Design the short horizontal arm between a cart's camera mast and the camera's platform. Twenty a year are enough.

The mast's axis is x = 0. It is a tube, 25.4 mm outside and 23 mm inside, and its front wall can be drilled to suit. A 12 mm plug is later lowered through its bore and must get past the arm. The camera's axis is at x = 132.3. Its platform is a level sheet from x = 102.3 to 162.3 that lies on top of the arm and is welded to it. A screw with an 11.1 mm head comes up through the platform on the camera's axis.

A 3 mm lead runs from the camera through the arm into the mast, out of sight. The camera weighs 0.2 kg, but allow for a 100 N knock on the platform.

The knock sizes this arm, as the camera's own weight is only 2 N. From the mast's face to the platform's far edge is 149.6 mm, so 100 N there gives 15 N m. Round tube of 16 x 1.5 mm has a section modulus of 227 mm³ and sees 66 MPa in stainless 304, which yields at about 205 MPa. Its 13 mm bore leaves plenty of room for the lead.

The length follows from both ends. The arm starts at x = 8, inside the mast's wall, where it can be welded all round from outside. It enters the bore by 3.5 mm and leaves 19.5 mm for the plug. At the other end it stops at x = 122.3, after 20 mm under the platform for the weld, and about 4 mm short of the camera screw's head.

So it is a plain 114.3 mm length, sawn square, with no holes.

The model, in FreeCAD:

```python
"""Camera arm, drawn along Z: z = 0 is its end inside the mast, 8 mm in front of the mast's axis, and +Z runs toward the camera.

RACK_X, MAST_X, CAMERA_X and ARM_END_X are measured from the middle of the cart's base, not from the mast's axis.
"""

import FreeCAD as App
import Part
from FreeCAD import Vector

RACK_LENGTH = 650
RACK_X = -85
RAIL_D = 16
RAIL_WALL = 1.5
MAST_D = 25.4
MAST_X = RACK_X + RACK_LENGTH / 2 + MAST_D / 2
ARM_START = 8
CAMERA_X = 385
ARM_END_X = CAMERA_X - 10
ARM_LENGTH = ARM_END_X - MAST_X - ARM_START
outside = RAIL_D
bore = RAIL_D - 2 * RAIL_WALL
length = ARM_LENGTH

tube = Part.makeCylinder(outside / 2, length)
result = tube.cut(Part.makeCylinder(bore / 2, length))

Part.show(result)
```
